Every damper eye on a tracked carrier swings on one of these small bearings, held by an M10 bolt drawn to about 25 kN. The eye has a 15 mm bore and is 15.8 mm wide; its middle lies 10 mm from the face that the bolt draws the part against, and that face is steel in some places and cast aluminium in others. The bolt's washer is 20 mm across. The eye turns through up to about 12° under up to 2,900 N, exposed to mud and rain. With six dampers a vehicle, 1,200 are used each year.

Clamping, not the damper, sets the material. Between the 10.2 mm bore and the 14.9 mm journal there is little steel, and the chamfer at the washer's end leaves about 70 mm². The bolt presses there with 25,000 / 70 = 360 MPa. Mild steel would yield, so the sleeve is turned from pre-hardened 42CrMo4 bar and zinc-plated. The eye itself presses with only 2,900 / (14.9 × 15.8) = 12 MPa.

At the other end a flange, 22 mm across and 2 mm thick, spreads the clamping force to about 84 MPa, which cast aluminium can bear. It also holds the eye off the face.

The journal is 16.2 mm long, 0.4 mm more than the eye's width, so the tightened bolt leaves the eye free to turn. Drilling, facing, turning and parting off follow in one grip.

The part in CadQuery (millimetres):

```python
"""Damper sleeve. Clamped by the damper's bolt; the eye turns on it, and the flange spreads the load."""

import cadquery as cq

EDGE = 0.5  # lead-in chamfer
BUSH_PLAY = 0.1
END_PLAY = 0.2
EYE_W = 16
EYE_BORE = 15
SLEEVE_FLANGE = 2
SLEEVE_BORE = 10.2
DAMPER_POST_D = 22

SLEEVE_L = SLEEVE_FLANGE + EYE_W + END_PLAY

journal = EYE_BORE - BUSH_PLAY

result = (
    cq.Workplane("XZ")
    .polyline([
        (SLEEVE_BORE / 2, 0),
        (DAMPER_POST_D / 2, 0),
        (DAMPER_POST_D / 2, SLEEVE_FLANGE - EDGE),
        (DAMPER_POST_D / 2 - EDGE, SLEEVE_FLANGE),
        (journal / 2, SLEEVE_FLANGE),
        (journal / 2, SLEEVE_L - EDGE),
        (journal / 2 - EDGE, SLEEVE_L),
        (SLEEVE_BORE / 2, SLEEVE_L),
    ])
    .close()
    .revolve(360, (0, 0, 0), (0, 1, 0))
)
```
